We need the middle gear of a three-stage reducer that drives the wheels, mop pads and side brush of a floor robot. It turns freely on a fixed 2 mm steel pin.

Heights are from the motor's mounting face. The driving pinion is acetal, module 0.6, 12 teeth, shift +0.3, at 19.2 mm centres, with teeth from 7.2 to 11.5. The driven gear is acetal, module 0.8, 40 or 34 teeth, shift −0.3, at 20.8 or 18.4 mm, with teeth from 2.5 to 7.5. A neighbouring wheel between 4.2 and 7.2 comes within 6.85 mm of your axis. The case floor is at 2.0. A 5 mm cover boss round the pin ends at 10.2.

The reductions are 52:12 in, and 40:12 or 34:12 out. Peak torque on your gear is 0.21 N m, at up to 570 rpm in the mop drives. It runs in grease. Quantity: 1.5 million a year.

Both mates are acetal, so this gear is PA6: unlike plastics wear each other less. At 1.5 million a year it is injection moulded in one piece, with both rows of teeth in the same mould half.

The 52-tooth wheel runs from 8 to 11.3, which leaves 0.5 mm over the driven gear. The 12-tooth pinion fills 2.5 to 8. Its tip radius is 5.84 mm, about 1 mm clear of the neighbouring wheel.

At peak the pinion tooth carries 0.21 / 0.0048 = 44 N, and 44 / (5 × 0.8 × 0.3) = 37 MPa. That is high for nylon, so it is for short peaks only.

A recess 25.6 mm wide and 1.5 mm deep makes room for the cover's boss and leaves a 1.8 mm web. The 5 mm hub ends at 2.2 and 10.0, so small rings take the end rubbing with 0.2 mm play at each side. The bore is 2.1 mm for the 2 mm pin.

The model, in CadQuery:

```python
"""Second gear."""

import math
import cadquery as cq


def polar(r, angle):
    return r * math.cos(math.radians(angle)), r * math.sin(math.radians(angle))


SECOND_WHEEL = (0.6, 52, -0.3)
SECOND_PINION = (0.8, 12, 0.3)
BACKLASH = 0.1
PIN_BORE = 2.1
COVER_SEAT_Z = 10.2
CASE_PLATE = 2
CASE_H = 12
LOW_TEETH = (2.5, 7.5)
HIGH_TEETH = (8, 11.3)


def level(z):
    return cq.Workplane("XY", origin=(0, 0, z))


def teeth(module, count, shift, z0, z1):
    """An involute spur gear of 20 degrees, with a tooth on +x."""
    alpha, pitch = math.radians(20), module * count / 2
    base, root, tip = pitch * math.cos(alpha), pitch - module * (1.25 - shift), pitch + module * (1 + shift)
    involute = lambda a: math.tan(a) - a
    middle = (module * (math.pi / 2 + 2 * shift * math.tan(alpha)) - BACKLASH / 2) / (2 * pitch) + involute(alpha)
    half = lambda r: math.degrees(middle - involute(math.acos(min(base / r, 1))))
    start = max(base, root)
    mid = start + 0.4 * (tip - start)

    outline = level(z0).moveTo(*polar(root, -half(root)))
    for k in range(count):
        at = 360 * k / count
        if k > 0:
            outline = outline.lineTo(*polar(root, at - half(root)))
        if start > root:
            outline = outline.lineTo(*polar(start, at - half(start)))
        outline = (
            outline.threePointArc(polar(mid, at - half(mid)), polar(tip, at - half(tip)))
            .lineTo(*polar(tip, at + half(tip)))
            .threePointArc(polar(mid, at + half(mid)), polar(start, at + half(start)))
        )
        if start > root:
            outline = outline.lineTo(*polar(root, at + half(root)))
    return outline.close().extrude(z1 - z0)


def cylinder(d, z0, z1):
    return level(z0).circle(d / 2).extrude(z1 - z0)


gear = (
    teeth(*SECOND_WHEEL, *HIGH_TEETH)
    .union(teeth(*SECOND_PINION, LOW_TEETH[0], HIGH_TEETH[0]))
    .cut(cylinder(25.6, COVER_SEAT_Z - 0.4, HIGH_TEETH[1]))
    .union(cylinder(5, CASE_PLATE + 0.2, COVER_SEAT_Z - 0.2))
    .cut(cylinder(PIN_BORE, 0, CASE_H))
)

result = gear
```
